- The left flank and back of an outdoor dinosaur figure, with a scaled surface. The body is about 540 mm wide and 820 mm high at the back.
- Datum: ground under the figure's middle; x to the rear, z up.
- It is glued to six upright steel hoops at x -295, -100, 60, 210, 365 and 520. Half widths: 172, 208, 230, 208, 168, 128. Tops: 785, 776, 782, 768, 724, 662. Bottoms: 345, 295, 290, 325, 368, 394.
- It meets the right half on the middle plane, and a belly piece along a seam between z 335 and 505.
- Soft skins are bonded to both ends. The neck rocks 10° about (-440, 660), the head, to which the neck's skin runs, turns 20° about an upright axis at x -590, and the tail swings 15° about an upright axis at x 660.
- Leg pieces are glued on outside.
- It carries its own weight and, with the pieces beside it, takes the pull of the stretched skins: at the end of the stroke about 7 N m about the neck's axis, 16 N m about the head's and 16 N m about the tail's. Rain is kept out by a later coating.
- 30 a year, all alike.

Thirty identical scaled flanks call for a mould rather than carving. Foam keeps this large piece light and takes glue on every edge.

Parting on the middle plane lets the half leave its mould sideways, with the inside formed by a core. The creases, 7 mm deep, and the scale grooves near the ridge are undercut to that pull, so the mould needs a soft silicone lining that peels off the foam. The cavity follows the hoops but is 1 mm smaller all round, so they bed into the foam. At the widest hoop about 40 mm of foam remains on the flank and at the ridge, but only about 23 mm between them. The thinnest place is behind the shoulder, where a crease leaves about 5 mm; it can tear there, so it needs care until the coating is on.

The scales are 24 to 28 mm long over most of the body, with 2.4 mm grooves, and deeper creases mark shoulder, flank and thigh. Both ends are hollowed as parts of spheres centred on the moving axes, with radii of 177 mm at the neck and 160 mm at the tail. The foam edge then keeps its distance from the skin as the joint moves.

The model, in CadQuery:

```python
"""Left torso."""

import math
import cadquery as cq

LIFT_X = -440
LIFT_Z = 660
TAIL_X = LIFT_X + 1100
TAIL_Z = 505
TAIL_YAW = -13
TUBE = 31.75
RAIL_Y = 75
RAIL_Z = 429
RAIL_BOTTOM = RAIL_Z - TUBE / 2
FRONT_X = -330
RIGHT_HIND_X = 425
UPRIGHT_X = FRONT_X - 10  # the steel frame's uprights under the neck
SPRING_X = LIFT_X + 80
SPRING_Y = 18
BODY_HOOPS = [(-295, 172, 345, 785), (-100, 208, 295, 776), (60, 230, 290, 782), (210, 208, 325, 768), (365, 168, 368, 724), (520, 128, 394, 662)]  # x, half width, bottom, top
HOOP_PRESS = 1
TRUNK_ROWS = [
    (-780, 88, 112, 660, 905, 775, 2.2, 2.2),
    (-690, 42, 140, 618, 922, 762, 2.2, 2.1),
    (-620, 12, 149, 584, 920, 742, 2.1, 2.1),
    (-550, 0, 150, 545, 892, 710, 2.0, 2.1),
    (-480, 0, 154, 502, 852, 672, 2.0, 2.1),
    (-430, 0, 162, 466, 826, 635, 2.0, 2.1),
    (-370, 0, 180, 385, 806, 590, 2.0, 2.3),
    (-280, 0, 208, 300, 798, 548, 1.9, 2.4),
    (-150, 0, 238, 258, 803, 520, 1.9, 2.4),
    (0, 0, 268, 250, 813, 510, 1.9, 2.4),
    (120, 0, 268, 266, 814, 515, 1.9, 2.4),
    (250, 0, 238, 302, 794, 530, 2.0, 2.3),
    (400, 0, 198, 343, 746, 535, 2.1, 2.2),
    (530, 0, 160, 366, 692, 525, 2.1, 2.2),
    (660, 0, 131, 376, 640, 507, 2.1, 2.1),
    (815, -30, 104, 384, 600, 492, 2.1, 2.1),
]
TRUNK_RELIEF = [
    ((-330, 690, -290, 560), 85, 22),  # shoulder blade
    ((-190, 730, -150, 640), 55, 14),
    ((-440, 770, -420, 640, -425, 500), 22, -8),  # crease between neck and shoulder
    ((-370, 450, -290, 370), 60, 10),  # breast
    ((-130, 740, -85, 620, -75, 500), 26, -13),  # fold behind the shoulder
    ((-80, 500, -45, 425, 15, 395, 85, 425, 140, 510), 20, 13),  # slack fold under the flank
    ((-50, 520, -20, 462, 25, 442, 80, 470, 115, 530), 17, -7),
    ((-80, 430, -35, 365, 30, 345, 110, 385), 20, -11),
    ((20, 620, 30, 520), 60, 9),  # ribs
    ((175, 680, 170, 520), 28, -12),  # fold before the thigh
    ((250, 700, 380, 660), 65, 18),  # hip bone
    ((-330, 815, -100, 820, 120, 826, 260, 800), 18, 8),  # backbone
]
TORSO_GRAIN = [(-480, 15, 56), (-450, 15, 56), (-380, 28, 32), (-150, 27, 32), (-60, 24, 42), (200, 24, 42), (400, 26, 36), (815, 24, 36)]
GROOVE, SCALE_TOP = 2.4, 0.66  # depth of the lines between scales; a scale's flat top as a share of its width
CREASE_W = 9
CREASE_DEPTH = 7
TRUNK_CREASES = [
    (-245, 27, -175, 30, -128, 40, -112, 58, -92, 74), (-375, 56, -269, 50, -198, 53, -151, 62, -118, 74),
    (-68, 58, -50, 69, 3, 74, 74, 70, 121, 62), (-68, 76, -42, 87, 15, 92, 74, 91, 133, 82),
    (-98, 80, -68, 93, -21, 100, 50, 102, 100, 97, 156, 86, 192, 70), (-92, 90, -62, 102, -9, 108, 62, 109, 115, 103),
    (15, 27, 74, 36, 121, 48, 145, 62), (85, 24, 168, 31, 263, 42, 322, 52), (250, 24, 381, 40, 470, 56),
]
SHOULDER_SEAT = 177
NECK_SLOPE = 30
TAIL_SEAT = 160
BELLY_LINE = [(-520, 505), (-420, 505), (-260, 458), (-125, 458), (-105, 385), (-40, 345), (30, 335), (115, 358), (200, 392), (255, 425), (266, 458), (470, 458), (570, 340)]  # along the folds
CHEST_ROOM = [(-650, 110, 622, 866), (-505, 122, 542, 836), (-440, 128, 498, 802), (-380, 145, 425, 784)]  # x, half width, bottom, top
HIP_ROOM = [(615, 119, 392, 636)]
HEART = cq.Vector(-100, 60, 430)  # inside the trunk, right of the middle plane; the left half of the hide is closed towards it
OVERLAP = 5  # how far the left half of the hide reaches past the middle plane, at least


def random_numbers(seed):
    """Repeatable random numbers from 0 to 1 (Mersenne Twister, 53 bits each)."""
    size, mask = 624, 0xFFFFFFFF
    state = [19650218]
    for i in range(1, size):
        state.append((1812433253 * (state[-1] ^ (state[-1] >> 30)) + i) & mask)
    i = 1
    for step in range(2 * size - 1):
        mixed = state[i - 1] ^ (state[i - 1] >> 30)
        if step < size:
            state[i] = ((state[i] ^ (mixed * 1664525)) + seed) & mask
        else:
            state[i] = ((state[i] ^ (mixed * 1566083941)) - i) & mask
        i += 1
        if i == size:
            state[0], i = state[-1], 1
    state[0] = 0x80000000

    def words():
        while True:
            for k in range(size):
                y = (state[k] & 0x80000000) | (state[(k + 1) % size] & 0x7FFFFFFF)
                state[k] = state[(k + 397) % size] ^ (y >> 1) ^ (0x9908B0DF if y & 1 else 0)
                y = state[k]
                y ^= y >> 11
                y ^= (y << 7) & 0x9D2C5680
                y ^= (y << 15) & 0xEFC60000
                yield y ^ (y >> 18)

    source = words()
    while True:
        high = next(source) >> 5
        low = next(source) >> 6
        yield (high * 67108864 + low) / 9007199254740992


def running(steps):
    """The running total of the steps, from 0."""
    run = [0]
    for step in steps:
        run.append(run[-1] + step)
    return run


def through(rows, station):
    """The row at a station, on curves that pass through the given rows and never overshoot them."""
    k = min(max(sum(row[0] <= station for row in rows) - 1, 0), len(rows) - 2)
    near = [(rows[i], rows[i + 1]) for i in (max(k - 1, 0), k, min(k + 1, len(rows) - 2))]
    step = rows[k + 1][0] - rows[k][0]
    t, out = (station - rows[k][0]) / step, []
    for column in range(1, len(rows[k])):
        before, here, after = ((b[column] - a[column]) / (b[0] - a[0]) for a, b in near)
        p, q = (2 * rate * here / (rate + here) if rate * here > 0 else 0 for rate in (before, after))
        out.append(rows[k][column] + step * (here * t * t * (3 - 2 * t) + p * t * (1 - t) ** 2 + q * t * t * (t - 1)))
    return out


def rise(relief, x, z):
    """How far the swellings and folds lift the hide at a place of the side view."""
    total = 0
    for line, width, height in relief:
        spots, spot = [complex(*pair) for pair in zip(line[::2], line[1::2])], complex(x, z)
        feet = [a + (b - a) * min(max(((spot - a) / (b - a)).real, 0), 1) for a, b in zip(spots, spots[1:])]
        total += height * math.exp(-(min(abs(spot - foot) for foot in feet or spots) / width) ** 2)
    return total


def hull(rows, relief=()):
    """The sculpted surface through rows, as a function of the station and the turn (0 to 1) round it."""
    def point(station, turn, inset=0):
        middle, half, low, high, widest, above, below = through(rows, station)
        across, up = math.sin(math.tau * turn), math.cos(math.tau * turn)
        height, power = (high - widest, above) if up > 0 else (widest - low, below)
        radius = (abs(across / half) ** power + abs(up / height) ** power) ** (-1 / power)
        radius += rise(relief, station, widest + radius * up) - inset
        return cq.Vector(station, middle + radius * across, widest + radius * up)
    return point


def scale_rows(point, start, end, grain):
    """Stations of the lines between the rows of scales, evenly spaced over the surface."""
    fine = [start + (end - start) * k / 120 for k in range(121)]
    rings = [[point(station, k / 8) for k in range(8)] for station in fine]
    steps = [sum((p - q).Length for p, q in zip(a, b)) / 8 / through(grain, s)[0] for a, b, s in zip(rings, rings[1:], fine)]
    run = running(steps)
    count = round(run[-1])
    return [start, *(through(list(zip(run, fine)), run[-1] * k / count)[0] for k in range(1, count)), end]


def scale_cuts(point, station, length, stagger, dice):
    """Turns at which one row is parted into scales of about that length."""
    ring = [point(station, k / 96) for k in range(97)]
    run = running((a - b).Length for a, b in zip(ring, ring[1:]))
    count, table = max(round(run[-1] / length), 6), [(s, k / 96) for k, s in enumerate(run)]
    return [through(table, run[-1] * (k + 0.25 + stagger + (-0.2 + 0.4 * next(dice))) / count)[0] for k in range(count)]


def one_scale(rim, share):
    """A flat-topped scale on a rim of corners: its top, that share of its width, and its flanks, all plane."""
    centre = sum(rim, cq.Vector()) * (1 / len(rim))
    normal = sum(((p - centre).cross(q - centre) for p, q in zip(rim, rim[1:] + rim[:1])), cq.Vector()).normalized()
    height = max(GROOVE, max((p - centre).dot(normal) for p in rim) + GROOVE / 3)
    apex = centre + normal * (height / (1 - share))
    top = [apex + (p - apex) * (height * share / (1 - share) / (apex - p).dot(normal)) for p in rim]
    return [top, *([rim[k - 1], rim[k], top[k], top[k - 1]] for k in range(len(rim)))]


def scale_corners(point, stations, cuts, grain):
    """For each line between two rows, its corners by their turn. They zigzag, which makes the scales six-sided."""
    lines = []
    for k, station in enumerate(stations):
        marks = sorted((turn, row) for row in (k - 1, k) if 0 <= row < len(cuts) for turn in cuts[row])
        along, around = through(grain, station)
        pitch = (stations[k + 1] - stations[k - 1]) / 2 if 0 < k < len(cuts) else 0
        lines.append({})
        for (before, _), (turn, row), (after, _) in zip(marks[-1:] + marks, marks, marks[1:] + marks[:1]):
            behind, ahead = (turn - before) % 1 * len(marks), (after - turn) % 1 * len(marks)
            zigzag = (1 if row == k else -1) * min(behind, ahead, 1) * min(along / around, around / along) ** 2 / 4
            wave = 0.35 * math.sin(4 * math.tau * turn + k / 2.5) * min(k, len(cuts) - k, 3) / 3
            spread = (max(0.3 - behind, 0) - max(0.3 - ahead, 0)) / len(marks) / 2
            lines[k][turn] = point(station + pitch * (zigzag + wave), turn + spread, GROOVE)
    return lines


def open_edges(rims):
    """The edges that belong to one rim only, as pairs of corners."""
    edges = {}
    for rim in rims:
        for p, q in zip(rim[-1:] + rim, rim):
            key = frozenset((id(p), id(q)))
            if edges.pop(key, None) is None:
                edges[key] = (p, q)
    return list(edges.values())


def sewn(faces):
    return cq.Solid.makeSolid(cq.Shell.makeShell(
        [cq.Face.makeFromWires(cq.Wire.makePolygon(corners, close=True)) for corners in faces]
    ))


def scaled_left(point, start, end, grain, share=SCALE_TOP):
    """The left half, and a little more, of the solid inside a sculpted surface between two stations, covered with scales."""
    dice, stations = random_numbers(3), scale_rows(point, start, end, grain)
    middles = [(a + b) / 2 for a, b in zip(stations, stations[1:])]
    cuts = [scale_cuts(point, middle, through(grain, middle)[1], 0.5 * (k % 2), dice) for k, middle in enumerate(middles)]
    lines = scale_corners(point, stations, cuts, grain)
    rims = []
    for row, turns in enumerate(cuts):
        for a, b in zip(turns, turns[1:] + turns[:1]):
            near, far = ([line[t] for t in sorted(line, key=lambda t: (t - a) % 1) if (t - a) % 1 <= (b - a) % 1] for line in lines[row:row + 2])
            rim = far + near[::-1]
            if min(p.y for p in rim) < OVERLAP:
                rims.append(rim)
    used = {id(p) for rim in rims for p in rim}
    ends = [[p for p in line.values() if id(p) in used] for line in (lines[0], lines[-1])]
    faces = ends + [[p, q, HEART] for p, q in open_edges(rims + ends)]
    for rim in rims:
        faces += one_scale(rim, share)
    return sewn(faces)


def wedge(rings):
    """A solid through a row of triangles."""
    return sewn([rings[0], rings[-1], *(corners for a, b in zip(rings, rings[1:]) for j in range(3) for corners in ([a[j - 1], a[j], b[j]], [a[j - 1], b[j], b[j - 1]]))])


def crease(point, line, side, width=CREASE_W, depth=CREASE_DEPTH):
    """A V-groove along a line of (station, degrees) on the left (-1) or right (1) of a sculpted surface; it runs out at both ends."""
    table, last = list(zip(range(len(line)), line[::2], line[1::2])), 2 * len(line) - 4
    places = [(station, side * degrees / 360) for station, degrees in (through(table, k / 4) for k in range(last + 1))]
    top, rings = [point(*place, -3) for place in places], []
    for k, place in enumerate(places):
        floor = point(*place, depth * min(k + 0.3, last - k + 0.3, 2.5) / 2.5)
        aside = (top[min(k + 1, last)] - top[max(k - 1, 0)]).cross(top[k] - floor).normalized() * (width / 2)
        rings.append([top[k] - aside, top[k] + aside, floor])
    return wedge(rings)


FAR = 2000
TRUNK = hull(TRUNK_ROWS, TRUNK_RELIEF)


def block(x, y, z):
    """A box between limits."""
    return cq.Workplane("XY", origin=(x[0], y[0], z[0])).box(x[1] - x[0], y[1] - y[0], z[1] - z[0], centered=False)


def ball(radius, centre):
    """A sphere, turned so that its poles lie where the hide is open."""
    return cq.Workplane("XY").sphere(radius).rotate((0, 0, 0), (0, 1, 0), 90).translate(centre)


def beyond_throat():
    """The neck's side of the plane through the axis on which the neck rocks, square to the rising neck."""
    slope = math.radians(NECK_SLOPE)
    plane = cq.Plane(origin=(LIFT_X, 0, LIFT_Z), xDir=(0, 1, 0), normal=(-math.cos(slope), 0, math.sin(slope)))
    return cq.Workplane(plane).rect(800, 800).extrude(400)


def tail_seat():
    """Round the upright axis of the joint before the tail."""
    return ball(TAIL_SEAT, (0, 0, TAIL_Z)).rotate((0, 0, 0), (0, 0, 1), TAIL_YAW).translate((TAIL_X, 0, 0))


def oval(x, half, low, high):
    """The four edges of an upright oval across x, from the foot of its right flank."""
    a, b, c, d = (cq.Vector(x, y, z) for y, z in [(half, low + half), (half, high - half), (-half, high - half), (-half, low + half)])
    return [cq.Edge.makeLine(a, b), cq.Edge.makeThreePointArc(b, cq.Vector(x, 0, high), c),
            cq.Edge.makeLine(c, d), cq.Edge.makeThreePointArc(d, cq.Vector(x, 0, low), a)]


def torso_room():
    hoops = [(x, half - HOOP_PRESS, low + HOOP_PRESS, high - HOOP_PRESS) for x, half, low, high in BODY_HOOPS]
    ovals = [oval(*row) for row in CHEST_ROOM + hoops + HIP_ROOM]
    walls = [cq.Face.makeRuledSurface(*pair) for near, far in zip(ovals, ovals[1:]) for pair in zip(near, far)]
    ends = [cq.Face.makeFromWires(cq.Wire.assembleEdges(edges)) for edges in (ovals[0], ovals[-1])]
    room = cq.Solid.makeSolid(cq.Shell.makeShell([ends[0], *walls, ends[1]]))
    return (
        cq.Workplane(obj=room)
        .union(block((UPRIGHT_X - 18, RIGHT_HIND_X + 22), (-RAIL_Y - 20, RAIL_Y + 20), (RAIL_BOTTOM - 8, LIFT_Z - 80)))
        .union(block((SPRING_X - 18, FRONT_X), (-SPRING_Y - 22, SPRING_Y + 22), (RAIL_BOTTOM + 5, LIFT_Z - 80)))
    )


def under_belly_line():
    return (
        cq.Workplane("XZ", origin=(0, FAR, 0))
        .polyline([*BELLY_LINE, (BELLY_LINE[-1][0], 0), (BELLY_LINE[0][0], 0)])
        .close()
        .extrude(2 * FAR)
    )


hide = scaled_left(TRUNK, TORSO_GRAIN[0][0], TAIL_X - 20, TORSO_GRAIN)
left = block((-FAR, FAR), (-FAR, 0), (-FAR, FAR))
outside = [beyond_throat().val(), under_belly_line().val(), *(crease(TRUNK, line, -1) for line in TRUNK_CREASES)]
room = [torso_room().val(), ball(SHOULDER_SEAT, (LIFT_X, 0, LIFT_Z)).val(), tail_seat().val()]

pieces = hide.intersect(left.val().cut(*outside, *room).clean()).Solids()
torso = max(pieces, key=lambda piece: piece.Volume())  # crumbs that a seat cuts loose are dropped

result = cq.Workplane(obj=torso)
```
